When a robot vacuum's fan stops, dust must not fall back out of its suction throat. A flap closes the throat, and the air alone opens it.
- Throat: 68.6 x 8.6 mm. Its centre lies 6.1 mm behind the hinge axis, measured level.
- The throat's rim slopes up 20° to the rear, in a plane 0.8 mm under the hinge axis.
- Hinge: two round-bottomed bearings 1.8 mm wide, open upwards, between 35.75 and 38.85 mm from the middle on each side. Another part closes them from above.
- The flap swings up 35° to a stop.
- The fan can draw about 400 Pa with the throat shut; opening should take only a small part of that.
- Dust and hair; the box is rinsed now and then.
- 200,000 a year.

Gravity is the only spring here, so the flap must be light but still fall shut. I mould it in PP, which is lighter than water and does not mind rinsing.

The blade is 71 x 12 mm. It overlaps the throat by about 1.2 mm at each end and 1.1 mm at the rear. It tapers from 1.6 mm at the hinge to 1 mm at the tip, with a flat underside to lie on the rim.

It weighs about 1 g, which closes it with 0.010 N x 4.9 mm = 0.05 N mm. Air on 590 mm² at a lever of 6.5 mm overcomes that at about 13 Pa, far below the fan's 400.

The pins are part of the moulding, 1.5 mm in diameter and 3 mm long, with 0.3 mm of play in their bearings. The flap drops in from above without a separate rod. The mould parts through the pins' axis.

The model, in build123d:

```python
"""Flap. Origin on the hinge; the blade lies toward -y."""

from build123d import *

FLAP_L, FLAP_W, FLAP_R, FLAP_TIP, FLAP_PIN_D, FLAP_LUG = 71, 12, 0.8, 1, 1.5, 3

with BuildPart() as flap:
    with BuildSketch(Plane.YZ):
        Circle(FLAP_R)
        Polygon((0, FLAP_R), (-FLAP_W, FLAP_TIP - FLAP_R), (-FLAP_W, -FLAP_R), (0, -FLAP_R), align=None)
    extrude(amount=FLAP_L / 2, both=True)
    Cylinder(FLAP_PIN_D / 2, FLAP_L + 2 * FLAP_LUG, rotation=(0, 90, 0))

result = flap.part
```
